Between the two side walls of a small warehouse robot, 300 mm apart inside, stand two cross walls (300 a year) that brace them from the floor plate, 87 mm above the ground, to the shelf's underside at 267. Measured from the wheel axis, a laser scanner ends at 78 mm and a battery tray begins at 82.5, and the wall must pass between them. It is riveted to the floor plate at x ±88, 69 from the axis, and to the side walls 93 from the axis, at heights 105, 222 and 248; it holds M3 nuts for the drives' ball rails (93 from the axis, heights 122, 162 and 202, up to 140 N pull each), M4 nuts for a lid at x ±99, 71 from the axis, and half of a 4.7 kg scanner on rivets at x ±96, heights 198 and 212, while separate cable bundles pass beside the battery, beyond x 109.

The 4.5 mm gap between scanner and battery tray decides the thickness. A 2 mm web, 80 to 82 from the axis, leaves 2 mm on the scanner's side and 0.5 on the tray's. Laser-cut and folded 5052-H32 takes the tight 2 mm bend radius.

Every flange turns to where there is room. The two side flanges, 22 wide, run toward the battery's ends. They carry the rivets and the M3 clinch nuts, which sit behind the flange, so a pull on a rail's screw clamps side wall and flange together. The two feet and the two lid tabs turn the other way, below and beside the scanner. The tabs' top faces are level with the shelf's underside.

Five 20 mm grommet holes on each side, at x 122, keep the cable bundles apart. The middle has an opening of 130 x 110.

The model, in CadQuery:

```python
"""Cross member. x runs across the robot and y up from the ground.
z = 0 is the web's face on the scanner's side, 80 from the wheel axis, and z runs toward the battery."""

import cadquery as cq

THIN, THICK, STEEL = 2, 3, 4  # sheets: this wall; floor plate, side walls and shelf; steel parts
BEND_R = {THIN: 2, THICK: 4, STEEL: 4}  # inner radius
SETBACK = {t: t + r for t, r in BEND_R.items()}  # from a flange's outer face to where its bend starts
CLINCH_HOLE = {3: 4.2, 4: 5.4, 6: 8.75}
RIVET_HOLE, RIVET_SLACK = 4.1, 4.5  # where the rivet swells; under its head, to take up the folds' scatter
GROMMET_HOLE = 20
PAN_Z = 84
PAN_TOP = PAN_Z + THICK
SHELF_TOP = 270
SHELF_Z = SHELF_TOP - THICK
BULKHEAD_X = 150
CROSS_Y, CROSS_FLANGE, CROSS_RIVET, CROSS_RIVETS = 80, 22, 13, (105, 222, 248)
CROSS_FEET, CROSS_FOOT_W = (176, 2 * (CROSS_Y + THIN - CROSS_RIVET)), 24  # rivets that hold the pan up beside the batteries
WAY_X = 122  # the cable ways run beside the batteries
WAYS = dict(motors=105, encoders=135, scanner=165, bumper=206, battery=240)  # heights
LID_SCREWS, LID_TAB_W, LID_TAB = (198, 142), 26, 18
SLIDE_Z = 162
SLIDE_SCREWS = (-40, 0, 40)
RAIL_X = 96
RAIL_RIVETS = (198, 212)


def flange(start, end, t, height, down=False):
    """A square flange on a sheet that lies from z = 0 to t. Its bend begins on the line from start to end, and lies to the right of it."""
    along = cq.Vector(*end) - cq.Vector(*start)
    plane = cq.Plane(origin=(*start, 0), xDir=(along.y, -along.x, 0), normal=-along)
    out = SETBACK[t]

    def at(x, z):
        return (x, t - z if down else z)

    return (
        cq.Workplane(plane)
        .moveTo(*at(-1, 0))
        .lineTo(*at(0, 0))
        .tangentArcPoint(at(out, out), relative=False)
        .lineTo(*at(out, height))
        .lineTo(*at(out - t, height))
        .lineTo(*at(out - t, out))
        .tangentArcPoint(at(0, t), relative=False)
        .lineTo(*at(-1, t))
        .close()
        .extrude(-along.Length)
    )


half, low, top = BULKHEAD_X - SETBACK[THIN], PAN_TOP, SHELF_Z - SETBACK[THICK]
foot, tab = PAN_TOP + SETBACK[THIN], SHELF_Z - SETBACK[THIN]
middle = (low + top) / 2
feet_x = (-CROSS_FEET[0] / 2, CROSS_FEET[0] / 2)
tabs_x = (-LID_SCREWS[0] / 2, LID_SCREWS[0] / 2)

opening = (
    cq.Workplane("XY", origin=(0, middle, 0))
    .rect(130, 110)
    .extrude(THIN)
    .edges("|Z")
    .fillet(15)
)
member = (
    cq.Workplane("XY")
    .moveTo(0, middle)
    .rect(2 * half, top - low)
    .extrude(THIN)
    .cut(opening)
    .pushPoints([(s * WAY_X, z) for s in (-1, 1) for z in WAYS.values()])
    .circle(GROMMET_HOLE / 2)
    .cutBlind(THIN)
    .pushPoints([(s * RAIL_X, z) for s in (-1, 1) for z in RAIL_RIVETS])
    .circle(RIVET_SLACK / 2)
    .cutBlind(THIN)
    .pushPoints([(x, top) for x in tabs_x])
    .rect(LID_TAB_W, 2 * (tab - top))
    .extrude(THIN)
    .pushPoints([(x, foot) for x in feet_x])
    .rect(CROSS_FOOT_W + 2 * THIN, 2 * SETBACK[THIN])
    .cutBlind(THIN)
    .pushPoints([(x, foot + SETBACK[THIN] / 2) for x in feet_x])
    .rect(CROSS_FOOT_W, SETBACK[THIN])
    .extrude(THIN)
)

for x in feet_x:
    member = member.union(
        flange((x - CROSS_FOOT_W / 2, foot), (x + CROSS_FOOT_W / 2, foot), THIN, CROSS_FLANGE, down=True)
    )
for x in tabs_x:  # the hatch lid lies on these
    member = member.union(
        flange((x + LID_TAB_W / 2, tab), (x - LID_TAB_W / 2, tab), THIN, LID_TAB, down=True)
    )
member = member.union(flange((half, low), (half, top), THIN, CROSS_FLANGE))
member = member.union(flange((-half, top), (-half, low), THIN, CROSS_FLANGE))

foot_holes = (
    cq.Workplane("XZ", origin=(0, PAN_TOP, 0))
    .pushPoints([(x, THIN - CROSS_RIVET) for x in feet_x])
    .circle(RIVET_HOLE / 2)
    .extrude(-THIN)
)
lid_holes = (
    cq.Workplane("XZ", origin=(0, SHELF_Z, 0))
    .pushPoints([(x, LID_SCREWS[1] / 2 - CROSS_Y) for x in tabs_x])
    .circle(CLINCH_HOLE[4] / 2)
    .extrude(THIN)
)
rivet_holes = (
    cq.Workplane("YZ")
    .pushPoints([(z, CROSS_RIVET) for z in CROSS_RIVETS])
    .circle(RIVET_HOLE / 2)
    .extrude(BULKHEAD_X + 1, both=True)
)
slide_holes = (
    cq.Workplane("YZ")
    .pushPoints([(SLIDE_Z + z, CROSS_RIVET) for z in SLIDE_SCREWS])
    .circle(CLINCH_HOLE[3] / 2)
    .extrude(BULKHEAD_X + 1, both=True)
)

result = member.cut(foot_holes).cut(lid_holes).cut(rivet_holes).cut(slide_holes)
```
